- Two of these stand on top of a boom and hold the base of a hydraulic cylinder that lies along it.
- Datum: the top of the boom's doubler plate, below the cylinder's pin. x runs along the boom toward its tip.
- The pin's axis is 100 mm up. Its boss, 100 mm in diameter and 80 mm long, is welded into this part.
- Inside the boom, cross plates stand under the doubler, centred at x = −127 and x = 194 mm. Between them the flange is soft.
- Load: 166 kN from the cylinder, nearly along the boom, shared by the pair. It reverses.
- Outdoors, with hammer shock.
- Yearly need: 120.

Each ear takes 83 kN at 100 mm height, so its foot sees 8.3 kN m. The foot must end on the boom's cross plates, or the load would bend the soft flange. It therefore runs from x = −150 to 220 mm, a little past both plates. On 15 mm plate that gives 15 × 370² / 6 = 342,000 mm³ and 24 MPa of bending.

Round the boss the ear has a 76 mm radius, which leaves 26 mm of metal above the hole; below it there are 50 mm. Even with only 26 mm on both sides, the mean stress beside the hole would be 83,000 / (2 × 26 × 15) = 106 MPa, before counting the boss itself. Structural steel S355 suits the reversing load.

The edges slope down from that circle to toes 15 mm high, so stiffness fades gradually toward the weld's ends, where cracks would start.

The ear is cut flat from plate. The hole is 100.1 mm, to fit the boss for welding.

The part in FreeCAD (millimetres):

```python
"""Boom ear."""

from math import asin, atan2, cos, hypot, sin

import FreeCAD as App
import Part
from FreeCAD import Vector

SMALL_TUBE = 100
WELD_GAP = 0.1  # a plate's hole is dressed to its boss at fit-up, and the weld's bevel and bead are left out
BOOM_EAR_H = 100
BOOM_EAR_TOES = (-150, 220)
BOOM_EAR_T = 15

rear, front = BOOM_EAR_TOES
toe_height = 15
radius = 76
centre = Vector(0, BOOM_EAR_H, 0)

# The straight runs from the toes touch the round top at these points
apart = hypot(rear, BOOM_EAR_H - toe_height)
heading = atan2(BOOM_EAR_H - toe_height, -rear) + asin(radius / apart)
rear_tangent = centre + Vector(-sin(heading), cos(heading), 0) * radius

apart = hypot(front, BOOM_EAR_H - toe_height)
heading = atan2(toe_height - BOOM_EAR_H, front) - asin(radius / apart)
front_tangent = centre + Vector(-sin(heading), cos(heading), 0) * radius

rear_side = Part.makePolygon([Vector(rear, 0, 0), Vector(rear, toe_height, 0), rear_tangent])
top = Part.Arc(rear_tangent, centre + Vector(0, radius, 0), front_tangent).toShape()
front_side = Part.makePolygon([front_tangent, Vector(front, toe_height, 0), Vector(front, 0, 0), Vector(rear, 0, 0)])
outline = Part.Wire(rear_side.Edges + [top] + front_side.Edges)

plate = Part.Face(outline).extrude(Vector(0, 0, BOOM_EAR_T))
hole = Part.makeCylinder((SMALL_TUBE + WELD_GAP) / 2, BOOM_EAR_T + 2, centre - Vector(0, 0, 1))

result = plate.cut(hole)
Part.show(result)
```
